The lid of a hose box on a robot arm is 3 mm sheet, held along one edge by two straps 629 mm apart, and between them it would lift and buzz as the arm moves. A stiffener is wanted on top of the lid, under the straps. Each strap is 46 mm wide, reaches 60 mm in over the lid's edge, and is fixed by one M6 screw, 37.5 mm from that edge, which passes through the stiffener into a nut in the lid. It sees dust, hose water and vibration; 150 a year.

The lid lifts between the straps, so the stiffener has to run from one to the other without a break. I use a flat bar shape, 689 × 40 mm, laser-cut from 4 mm S235. It ends 30 mm beyond each screw, so each strap rests on it over its full 46 mm width.

Stiffness goes with the cube of thickness: (4³ + 3³) / 3³ = 3.4, so bar and lid together bend 3.4 times less than the same 40 mm of lid alone. An angle would be stiffer, and the straps could lie flat on it if its upright leg stood beyond their ends, but that leg would catch hands and hoses.

The 40 mm width is centred on the screws. That keeps it clear of the bend where the strap turns down over the lid's edge. There are two Ø6.6 holes, and the corners are rounded to 6 mm for hands and hoses.

CAD program (CadQuery, mm):

```python
"""Box rail. x runs along the lid's edge, which lies at y = -109.5; the rail's underside is on z = 0."""

import cadquery as cq

CLEAR = {3: 3.4, 4: 4.5, 5: 5.5, 6: 6.6, 8: 9, 10: 11, 12: 13.5, 16: 17.5, 20: 22, 24: 26, 30: 33}  # ISO 273

POST_XS = (-245, 410)

BOX_AT = (-243, 150)
BOX_R = 258
BOX_NEAR = BOX_AT[1] - BOX_R
STRAP_XS, RAIL_T = (POST_XS[0] + 26, POST_XS[1]), 4
BOX_LID_SPOTS = [(x, BOX_NEAR + 36) for x in STRAP_XS]


result = (
    cq.Workplane("XY", origin=(sum(STRAP_XS) / 2, BOX_NEAR + 36, 0))
    .rect(STRAP_XS[1] - STRAP_XS[0] + 2 * 30, 40)
    .extrude(RAIL_T)
    .edges("|Z")
    .fillet(6)
    .faces(">Z")
    .workplane(origin=(0, 0, 0))
    .pushPoints(BOX_LID_SPOTS)
    .hole(CLEAR[6])
)
```
